- Sixty a year, two per machine: the top side member of a cabinet, under a removable 3 mm steel deck.
- Datum: x outward from the cabinet's middle, y back from its front, z up from the floor, in mm.
- Ends: between 50 mm square posts, with facing sides at y 50 and 510.
- Top: the deck rests at z 932. Three M4 × 10 countersunk screws hold it down from above at x 298.5, y 100, 280 and 460.
- Below: the service opening ends at z 902. Two steel tabs for the panel's screws hang from the rail at y 68 and 492, x 306 to 310.
- Outside: a side sheet lies at x 323.5. Inside, a bowl's flange reaches x 249.
- Load: deck, bowl, lid and arm weigh about 26 kg, and a hand may lean with 50 N. Take it all at one rail's middle.
- Indoors, with splashes of alkaline developer.

This rail carries the deck, takes its screws and closes the top of the service opening. I saw it from 50 × 30 × 2 mm S235 tube, 460 mm long, tap it, weld it between the posts and powder coat it with them.

The 30 mm height fills the space between opening and deck, and its 50 mm width matches the posts, so the side sheet lies flush. The bowl's flange still has 24.5 mm of room.

With everything on one rail, 26 × 9.81 + 50 = 305 N. As a simple beam that is 305 × 460 / 4 = 35,000 N mm, and on a section modulus of about 2,700 mm³ at the middle screw it gives 13 MPa.

The three M4 threads are cut straight into the upper wall. Two millimetres hold nearly three turns, which is enough because the deck rests on the rail. Until the deck is fitted, the same holes vent the tube during welding and coating.

The part in FreeCAD (millimetres):

```python
"""Side rail, drawn about its own middle, which lies at x 298.5, y 280, z 917 in the cabinet.
Its length runs along x here, and along y in the cabinet."""

import FreeCAD as App
import Part
from FreeCAD import Vector

POST, TUBE_WALL, TUBE_R = 50, 2, 3
RAIL_H = 30
POST_Y = (25, 535, 725)
BAY = POST_Y[1] - POST_Y[0] - POST
DECK_SCREW_OFF = (-180, 0, 180)


def holes(shape, places, d, z0, z1):
    return shape.cut([Part.makeCylinder(d / 2, z1 - z0, Vector(x, y, z0)) for x, y in places])


def slab(length, w, h, r):
    """Bar along x about the origin, with its long edges rounded."""
    bar = Part.makeBox(length, w, h, Vector(-length / 2, -w / 2, -h / 2))
    long_edges = [e for e in bar.Edges if abs(e.BoundBox.XLength - length) < 0.01]
    return bar.makeFillet(r, long_edges)


def box_tube(length, w, h):
    """Frame tube along x about the origin, w across y and h high."""
    outer = slab(length, w, h, TUBE_R)
    inner = slab(length, w - 2 * TUBE_WALL, h - 2 * TUBE_WALL, TUBE_R - TUBE_WALL)
    return outer.cut(inner)


def make_side_rail():
    rail = box_tube(BAY, POST, RAIL_H)
    return holes(rail, [(x, 0) for x in DECK_SCREW_OFF], 4, 0, RAIL_H)


result = make_side_rail()
Part.show(result)
```
